- Anchors the lower end of a cable chain beside a robot's vertical arm, and shields the chain's outer side there.
- Datum: the arm's midplane and the height of the beam's axis.
- Head plate: aluminium, 20 mm thick. Its side face is 78 mm from the midplane, with M6 threads at heights of 35 and 120 mm, at mid-thickness.
- Chain: 65 mm wide, 32 mm high, its middle 187.5 mm from the midplane. Its end link sits 35 mm nearer to the beam than the M6 threads, on two M5 screws 40 mm apart at a height of 65 mm.
- A cylinder strap lies across at a height of 160 mm; stay below it.
- Load: about 50 N along the chain when the arm starts.
- 60 a year.

The head plate's side and the chain's seat stand square to each other, with the seat 35 mm nearer to the beam than the threads, so a sheet bent to a Z joins them directly. One flange lies on the head plate's side. The web crosses to the chain and carries its end link. The last flange turns up 42 mm along the outer side, higher than the 32 mm chain, and becomes the shield. It leaves 5 mm beside the chain.

The chain's pull acts about 110 mm from the head plate: 50 x 0.11 = 5.5 N m. I make the sheet 3 mm thick and 148 mm tall, so that moment lies in the plane of the web, where it is stiff. Two M6 screws 85 mm apart take it with about 65 N each.

The chain's M5 screws go into pressed-in nuts. Four 18 mm holes are cut in the shield.

S235, laser-cut flat, bent twice and painted. It ends at a height of 153 mm, below the strap.

The part in CadQuery (millimetres):

```python
"""Low guard."""

import cadquery as cq

CLEAR = {3: 3.4, 4: 4.5, 5: 5.5, 6: 6.6, 8: 9, 10: 11, 12: 13.5}  # ISO 273, medium
CLINCH = {3: (4.2, 4.2), 4: (5.4, 7.9), 5: (6.4, 8.7)}  # hole and body of self-clinching standoffs and nuts
SHEET, STIFF_SHEET = 2, 3
BEND_R = {SHEET: 2.5, STIFF_SHEET: 3.5}
SKIM = 0.5  # bolting faces lose this much after welding
GUIDE_20 = dict(top=30)
NOSE_X = -300
NOSE_T = 15 - SKIM
NOSE_W = 156
HEAD_T = 20
HEAD_X = NOSE_X - NOSE_T - HEAD_T
FIRST_T = 55
FIRST_X = HEAD_X - GUIDE_20["top"] - FIRST_T
SECOND_T = 40
SECOND_X = FIRST_X - GUIDE_20["top"] - SECOND_T
GUARD_V, GUARD_W, GUARD_HOLE_D = -228, 42, 18
LOW_GUARD_FROM, LOW_GUARD_TO, LOW_GUARD_HOLES, LOW_GUARD_SCREWS = 5, 153, (27, 34, 4), (35, 120)
LIFT_CHAIN = dict(r=100, inner=1177)
LIFT_CHAIN_AT = (-187.5, 1222)
CHAIN_END = 20
CHAIN_SCREWS = (-20, 20)

LOW_GUARD_X = SECOND_X + 2 * LIFT_CHAIN["r"] - STIFF_SHEET
head = HEAD_X - LOW_GUARD_X  # the head plate's height in the guard's frame
back = -NOSE_W / 2
inner_r = BEND_R[STIFF_SHEET]
outer_r = inner_r + STIFF_SHEET

# The bent sheet
part = (
    cq.Workplane("XZ", origin=(0, LOW_GUARD_FROM, 0))
    .moveTo(GUARD_V, GUARD_W)
    .lineTo(GUARD_V, outer_r)
    .tangentArcPoint((outer_r, -outer_r))
    .lineTo(back - STIFF_SHEET - inner_r, 0)
    .tangentArcPoint((inner_r, -inner_r))
    .lineTo(back - STIFF_SHEET, head)
    .lineTo(back, head)
    .lineTo(back, STIFF_SHEET - outer_r)
    .tangentArcPoint((-outer_r, outer_r))
    .lineTo(GUARD_V + STIFF_SHEET + inner_r, STIFF_SHEET)
    .tangentArcPoint((-inner_r, inner_r))
    .lineTo(GUARD_V + STIFF_SHEET, GUARD_W)
    .close()
    .extrude(LOW_GUARD_FROM - LOW_GUARD_TO)
)

# Guard holes in the upper flange
first, pitch, count = LOW_GUARD_HOLES
guard_holes = (
    cq.Workplane("YZ", origin=(GUARD_V, 0, GUARD_W / 2 + 1))
    .pushPoints([(first + k * pitch, 0) for k in range(count)])
    .circle(GUARD_HOLE_D / 2)
    .extrude(STIFF_SHEET)
)

# Screws into the edge of the head plate
fixings = (
    cq.Workplane("YZ", origin=(back - STIFF_SHEET, 0, head + HEAD_T / 2))
    .pushPoints([(h, 0) for h in LOW_GUARD_SCREWS])
    .circle(CLEAR[6] / 2)
    .extrude(STIFF_SHEET)
)

# Clinch nuts for the drag chain's end link
clinch_holes = (
    cq.Workplane("XY", origin=(LIFT_CHAIN_AT[0], LIFT_CHAIN_AT[1] + CHAIN_END - LIFT_CHAIN["inner"], 0))
    .pushPoints([(x, 0) for x in CHAIN_SCREWS])
    .circle(CLINCH[5][0] / 2)
    .extrude(STIFF_SHEET)
)

result = part.cut(guard_holes).cut(fixings).cut(clinch_holes)
```
